Please design the small driving half of a servo's first compound gear. It turns at up to 4,230 rpm on a fixed steel pin of 2.002 to 2.008 mm, and passes on 0.13 N·m at stall, in both directions.

Heights are from the lower bush's face, z = 0:
- the upper bush's face is at z = 6.9 mm;
- the wheel that drives it (bore 3.20 mm, 2.5 mm wide) must sit at z = 0.3 to 2.8 mm and turn with it;
- the wheel that it drives lies at z = 3.7 to 6.2 mm, 9.2 mm away, with 36 teeth, module 0.4, 20°, profile shift -0.4. Its teeth are thinned by 0.04 mm, which gives the mesh its backlash. That wheel can move 0.1 mm down and 0.3 mm up.

The ratio to that wheel is 3.6:1. It runs in grease. Yearly need: 30,000.

A ratio of 3.6 to 36 teeth means ten teeth. Without correction they would be undercut, so I shift them out by 0.4, which also balances the wheel's shift and keeps the 9.2 mm centres.

The mesh carries 0.13 / 0.002 = 65 N on a 2.5 mm face, or about 195 MPa at the root with a form factor of 3. A ten-tooth pinion meets its load often at this speed, so it is 16MnCr5, hobbed and case-hardened.

The plain seat is 3.22 mm across, just under the 3.32 mm tooth root. The hob can run out over it, and the driving wheel presses on with 0.02 mm of grip up to the teeth's shoulder. The teeth are 3.8 mm long, so the wheel keeps its full face as both gears float. In all the part is 6.5 mm long, which leaves 0.4 mm between the bushes. The 2.04 mm bore leaves 0.64 mm of steel under the teeth.

The model, in build123d:

```python
"""First pinion. Here z = 0 is the teeth's shoulder, 2.8 mm above the lower bush's face; the wheel's seat is below it."""

import math
from build123d import *

MESHES = [(0.3, 12, 44), (0.4, 10, 36), (0.5, 10, 39), (0.6, 10, 39)]
SHIFT = 0.4
PRESSURE_ANGLE = 20


def polar(radius, degrees):
    return Vector(radius, 0).rotate(Axis.Z, degrees)


PIN_D = [2, 2, 3]
PIN_PLAY = 0.04
PINION_BORE = [d + PIN_PLAY for d in PIN_D]
SEAT_D, SEAT_L, SEAT_GRIP = [3.2, 4, 4.8], [2.7, 6.1, 4.2], [0.02, 0.02, 0.025]
PINION_W = [3.8, 7.7, 9.6]
GEAR_CHAMFER = 0.15


def tip_d(module, teeth, shift):
    return module * (teeth + 2 + 2 * shift)


def root_d(module, teeth, shift):
    return module * (teeth - 2.5 + 2 * shift)


def tooth_gap(module, teeth, shift, backlash, tip):
    """One gap of involute teeth that reach to the radius tip, on +x, with a round root."""
    angle, pitch = math.radians(PRESSURE_ANGLE), module * teeth / 2
    base, root = pitch * math.cos(angle), root_d(module, teeth, shift) / 2
    tooth = (module * (math.pi / 2 + 2 * shift * math.tan(angle)) - backlash) / (2 * pitch) + math.tan(angle) - angle

    def flank(r, side):
        roll = math.acos(min(base / r, 1))
        return polar(r, side * math.degrees(math.pi / teeth - tooth + math.tan(roll) - roll))

    start = max(base, root + module / 5)
    radii = [start + (tip + module / 20 - start) * (k / 4) ** 1.5 for k in range(5)]
    with BuildSketch() as gap:
        with BuildLine():
            for side in (1, -1):
                Spline([flank(r, side) for r in radii])
                Line(flank(radii[-1], side), (tip + module, 0))
            ThreePointArc(flank(start, 1), (root, 0), flank(start, -1))
        make_face()
    return gap.sketch


def tooth_gaps(module, teeth, shift, backlash):
    """All the gaps of a gear; a tooth stands on +x."""
    gap = tooth_gap(module, teeth, shift, backlash, tip_d(module, teeth, shift) / 2)
    with BuildSketch() as gaps:
        with PolarLocations(0, teeth, start_angle=180 / teeth):
            add(gap)
    return gaps.sketch


def turned(profile):
    with BuildPart() as blank:
        with BuildSketch(Plane.XZ):
            Polygon(*profile, align=None)
        revolve(axis=Axis.Z)
    return blank.part


stage = 0

module, teeth, _ = MESHES[stage + 1]
bore, seat, tip = PINION_BORE[stage] / 2, (SEAT_D[stage] + SEAT_GRIP[stage]) / 2, tip_d(module, teeth, SHIFT) / 2
foot, head, c = -SEAT_L[stage], PINION_W[stage], GEAR_CHAMFER
with BuildPart() as gear:
    add(turned([(bore, foot), (seat - c, foot), (seat, foot + 2 * c), (seat, 0), (tip - c, 0), (tip, c), (tip, head - c), (tip - c, head), (bore, head)]))
    extrude(tooth_gaps(module, teeth, SHIFT, 0), head, dir=(0, 0, 1), mode=Mode.SUBTRACT)

result = gear.part
```
